Soft tubes and hands pass over the rear edge of a hinged instrument lid and can knock its last row of plastic tube fittings. A guard is wanted there.
- Positions are from the centre of the lid's top. The fittings stand at x 38.1, 10 mm across and 15 high. The lid's edge is at x 63.5.
- One M4 thread, 12.5 mm deep, is available at x 55.5, y 0.
- At least the middle 90 mm of the row is to be shielded.
- Tubes may rest on it with up to 10 N.
- Splashes of saline; the lid is clear and should stay so to the eye.
- 60 a year.

A plain bar does this. It is 19 mm high, so it stands 4 mm above the fittings and meets a hand or tube first. Its 106 mm of length covers the middle of the row.

The bar is 10 mm wide and lies between x 50.5 and 60.5. That leaves 7.4 mm to the fittings and 3 mm to the lid's edge. Cast acrylic, milled and polished, matches the lid and ignores saline.

One countersunk M4 from above holds it, with the head flush so that no tube catches. The head leaves only 0.3 mm of acrylic on either side, so the screw is drawn up gently. Under 10 N the clamping friction is enough to keep the bar square; a hard sideways knock can turn it, and the screw then has to be reset.

CAD program (CadQuery, mm):

```python
"""Guard bar. The origin is the middle of its underside, which lies at x 55.5, y 0 on the lid's top."""

import cadquery as cq

CLEAR = {2: 2.4, 3: 3.4, 4: 4.5, 5: 5.5}
SUNK = {3: 6.3, 4: 9.4, 5: 10.4}  # ISO 2009 heads
GUARD = (10, 106, 19)

bar = (
    cq.Workplane("XY")
    .box(*GUARD, centered=(True, True, False))
    .faces(">Z")
    .workplane()
    .cskHole(CLEAR[4], SUNK[4], 90)
)

result = bar
```
